This swinging bar shuts the end of an orchard platform's deck and guides a hexagon bar, 20.64 mm across flats, that is drawn out of it when the deck is widened. From its pivot, a 14.3 mm sleeve between plates 34.3 mm apart, a rest supports it from 17 to 63 mm and also stops its tail when it stands open at 90°; an M6 clamp screw acts on the hexagon at 562 mm and an M10 × 1 locking plunger at 604 mm. Fully drawn, the hexagon's tip is 1,205 mm from the pivot and must bear 500 N in any weather; 600 a year.

The drawn-out tip decides the section. The bar pivots over the end of its rest, so 500 N acts on 1,205 - 63 = 1,142 mm, or 571 N m. Tube of 33.7 × 4.5 mm has a section modulus of 2,673 mm³, which gives 214 MPa. That calls for S355.

The same tube suits its other neighbours. It goes between the hinge plates with 0.3 mm on each side, and its 24.7 mm bore takes the hexagon, 23.8 mm over its corners, with a little play. The 4.5 mm wall is thick enough to be tapped directly for the screw and the plunger, which enter from the same side.

I saw it 693 mm long. It runs 658 mm forward of the pivot, 54 mm beyond the plunger, and 35 mm back as the tail that meets the rest. A 14.5 mm cross hole takes the pivot sleeve. The bar is zinc plated, since paint would scrape off where the hexagon slides. Plating reaches only some 25 mm into the bore from each end, so the rest of the bore is coated with water-resistant grease before the hexagon goes in, and greased again at service.

The model, in FreeCAD:

```python
"""End bar."""

import FreeCAD as App
import Part
from FreeCAD import Vector

X = Vector(1, 0, 0)
END_BAR_HOLE = (0, 14.5)
END_BAR = (33.7, 4.5)
END_BAR_SPAN = (-35, 658)
THUMB_SCREW, THUMB_SCREW_Z = (6, 10, 20, 8), 562  # thread, its length, head diameter and height
PLUNGER_THREAD = (10, 1, 5)
PLUNGER_Z = 604


def pipe(section, z0, z1, holes=()):
    """Round tube (d, wall) along z; holes (z, d) go through along x."""
    base = Vector(0, 0, z0)
    part = Part.makeCylinder(section[0] / 2, z1 - z0, base)
    part = part.cut(Part.makeCylinder(section[0] / 2 - section[1], z1 - z0, base))
    for z, d in holes:
        part = part.cut(Part.makeCylinder(d / 2, 2 * section[0], Vector(-section[0], 0, z), X))
    return part


part = pipe(END_BAR, *END_BAR_SPAN, [END_BAR_HOLE])
for z, d in ((THUMB_SCREW_Z, THUMB_SCREW[0]), (PLUNGER_Z, PLUNGER_THREAD[0])):
    part = part.cut(Part.makeCylinder(d / 2, END_BAR[0], Vector(0, 0, z), X))

result = part
Part.show(result)
```
